When a toy robot folds into a car, its bonnet swings over the head, and a notch in the bonnet is left open. This part closes the back of the hollow head and fills that notch. Datum: neck axis at x = y = 0, y rearward, z up from the collar's top; mm.

- Notch, half widths: 14.7 at z −4, 14.2 at z 6, 13.3 at z 17.2 and 7.7 at its top, z 27.7. The upper corners are rounded by about 11 and 22.
- The bonnet's outer surface runs through (y, z) = (14.3, −2), (11.2, 13) and (6.4, 29). The part must lie flush with it.
- The head has one cored boss on the line x = 0, z 12, ending at y 2, for a 2.2 × 6.5 tapping screw driven from behind. Its lower inside wall is at z 1.85 at y 0 and falls with the draft to z 1.72 at y 12. Its rear rim will be cut to fit.
- The part must not twist on the head.
- Quantity: 100,000 a year.

The outline follows the notch with a few tenths of a millimetre all round, so that the bonnet closes without rubbing. The rear face takes the bonnet's curve. The plate is 1.6 mm thick and injection moulded in ABS.

A single screw holds it. The boss of the head ends well in front of the plate, so a 7.4 mm boss reaches forward to meet it. The screw's head is sunk in a well down to a floor 1.5 mm thick. This keeps the car's surface free of a raised head and leaves 5 mm of thread in the head.

One screw alone would let the plate turn. A key 11 mm wide therefore stands forward from the plate and lies just above the head's lower inside wall. Two small ledges stand 0.6 mm out of the front face, one at each side.

The part in build123d (millimetres):

```python
"""Head plate."""

import math
from functools import cache
from build123d import *

WALL = 1.5
DRAFT = 1
SCREW_HOLE_D = 2.4
WELL_D = 4.8
WELL_BOSS_D = 7.2
COLLAR_TOP = 58
HEAD_SCREW_Z = 70
PLATE_LEDGE = (9.8, 13, 62.3, 63.7)
NOTCH = [(0, 85.2), (7.5, 85.2, 11), (13, 75, 22), (13.8, 64), (13.8, COLLAR_TOP + 0.3), (0, COLLAR_TOP + 0.3)]
PLATE_ARC = [(14.3, 56), (11.2, 71), (6.4, 87)]      # the head plate follows the bonnet
PLATE_T = 1.6


def spot(axis, u, v, h):
    """The point at height h along an axis; u and v are the other two coordinates, in the order x, y, z."""
    return Vector(*{"x": (h, u, v), "y": (u, h, v), "z": (u, v, h)}[axis])


def slope(degrees):
    return math.tan(math.radians(degrees))


def both(half):
    """A symmetric outline from its half, which begins and ends on the centre line."""
    whole = half + [(-p[0], *p[1:]) for p in half[-2:0:-1]]
    return [p for k, p in enumerate(whole) if p[0] or not whole[k - 1][1] == p[1] == whole[(k + 1) % len(whole)][1]]


def rect(u0, u1, v0, v1, r=0):
    return [(u0, v0, r), (u1, v0, r), (u1, v1, r), (u0, v1, r)]


def corners(outline, inset):
    """Each corner (u, v, radius) of an outline drawn in by inset: start, middle and end of its round, its centre and its turn."""
    points = [complex(*p[:2]) for p in outline]
    hand = math.copysign(1, sum((a.conjugate() * b).imag for a, b in zip(points, points[1:] + points[:1])))
    found = []
    for k, p in enumerate(points):
        come, go = p - points[k - 1], points[(k + 1) % len(points)] - p
        come, go = come / abs(come), go / abs(go)
        turn = math.atan2((go / come).imag, (go / come).real)
        side = math.copysign(1, turn)
        p += 1j * hand * inset * (come + go) / (1 + math.cos(turn))
        r = outline[k][2] if len(outline[k]) > 2 else 0
        r = max(r - inset * hand * side, 0) if r else 0
        start = p - come * r * math.tan(abs(turn) / 2)
        centre = start + 1j * side * come * r
        found.append((start, centre + (start - centre) * complex(math.cos(turn / 2), math.sin(turn / 2)), p + go * r * math.tan(abs(turn) / 2), centre, turn))
    return found


def tiers(axis, outline, *levels):
    """A solid through copies of an outline, each level a (height, inset): flat flanks and conical corners."""
    deepest = [corners(outline, inset) for _, inset in levels]
    outline = [p if all(abs(ring[k][0] - ring[k][3]) > 0.05 for ring in deepest) else p[:2] for k, p in enumerate(outline)]
    rings = [[(*(spot(axis, p.real, p.imag, h) for p in c[:4]), c[4]) for c in corners(outline, inset)] for h, inset in levels]
    about, faces = spot(axis, 1, 0, 0).cross(spot(axis, 0, 1, 0)), []
    for low, high in zip(rings, rings[1:]):
        for k, (a, b) in enumerate(zip(low, high)):
            faces.append(Face(Wire.make_polygon([low[k - 1][2], a[0], b[0], high[k - 1][2]])))
            if a[0] != a[2]:
                faces.append(Face.revolve(Edge.make_line(a[0], b[0]), abs(math.degrees(a[4])), Axis(a[3], about * a[4])))
    for ring in (rings[0], rings[-1]):
        edges = [Edge.make_line(ring[k - 1][2], c[0]) for k, c in enumerate(ring)] + [Edge.make_three_point_arc(*c[:3]) for c in ring if c[0] != c[2]]
        faces.append(Face(Wire(edges)))
    return Solid(Shell(faces))


def prism(axis, outline, root, tip, draft=DRAFT, inset=0, true_at=None):
    """An outline extruded from root to tip, narrowing by the draft; it has its drawn size at the root or at true_at."""
    way, true_at = math.copysign(slope(draft), tip - root), root if true_at is None else true_at
    return tiers(axis, outline, *[(h, inset + (h - true_at) * way) for h in (root, tip)])


def turned(axis, centre, profile):
    """A (radius, height) profile revolved about a line along the axis."""
    section = Face(Wire.make_polygon([spot(axis, centre[0] + r, centre[1], h) for r, h in profile]))
    return Solid.revolve(section, 360, Axis(spot(axis, *centre, 0), spot(axis, 0, 0, 1)))


def post(axis, centre, d, root, tip, draft=0.5, lead=0):
    """A round boss or core pin of diameter d at its root, with a chamfer at its tip."""
    r, way = d / 2 - abs(tip - root) * slope(draft), math.copysign(1, tip - root)
    return turned(axis, centre, [(0, root), (d / 2, root), *([(r, tip - way * lead), (r - lead, tip)] if lead else [(r, tip)]), (0, tip)])


def screw_well(axis, centre, outside, seat):
    """The recess for a screw's head from the outside down to its seat, and the hole through the seat's floor."""
    way, r = math.copysign(1, seat - outside), WELL_D / 2
    return turned(axis, centre, [(0, outside), (r + abs(seat - outside) * slope(0.6), outside), (r, seat), (SCREW_HOLE_D / 2, seat),
                                 (SCREW_HOLE_D / 2, seat + way * (WALL + 0.3)), (0, seat + way * (WALL + 0.3))])


def plate_front(depth=PLATE_T):
    """All that lies in front of the head plate's back, less depth."""
    low, mid, high = (Vector(-30, y - depth, z) for y, z in PLATE_ARC)
    side = [Edge.make_three_point_arc(low, mid, high), *Wire.make_polygon([high, (-30, high.Y, 110), (-30, -40, 110), (-30, -40, 30), (-30, low.Y, 30), low], close=False).edges()]
    return Solid.extrude(Face(Wire(side)), (60, 0, 0))


@cache
def make_head_plate():
    """It closes the head, and fills the bonnet's notch in car form. Here z starts 58 mm below the collar's top."""
    with BuildPart() as plate:
        add((prism("y", both(NOTCH), 14, 2, DRAFT, 0.1) & plate_front(0)) - plate_front())
        add(post("y", (0, HEAD_SCREW_Z), WELL_BOSS_D + 0.2, 12, 2) & plate_front(PLATE_T / 2))
        add(prism("y", rect(-5.5, 5.5, COLLAR_TOP + 1.9, COLLAR_TOP + 3.1), 13, 9.5) & plate_front(PLATE_T / 2))       # key
        ledges = [prism("y", rect(*sorted(s * x for x in PLATE_LEDGE[:2]), *PLATE_LEDGE[2:]), 14, 9, 3, 0, 11.5) for s in (-1, 1)]
        add([(ledge & plate_front(PLATE_T / 2)) - plate_front(PLATE_T + 0.6) for ledge in ledges])
        add(screw_well("y", (0, HEAD_SCREW_Z), 14, 2 + WALL), mode=Mode.SUBTRACT)
    return plate.part


result = make_head_plate()
```
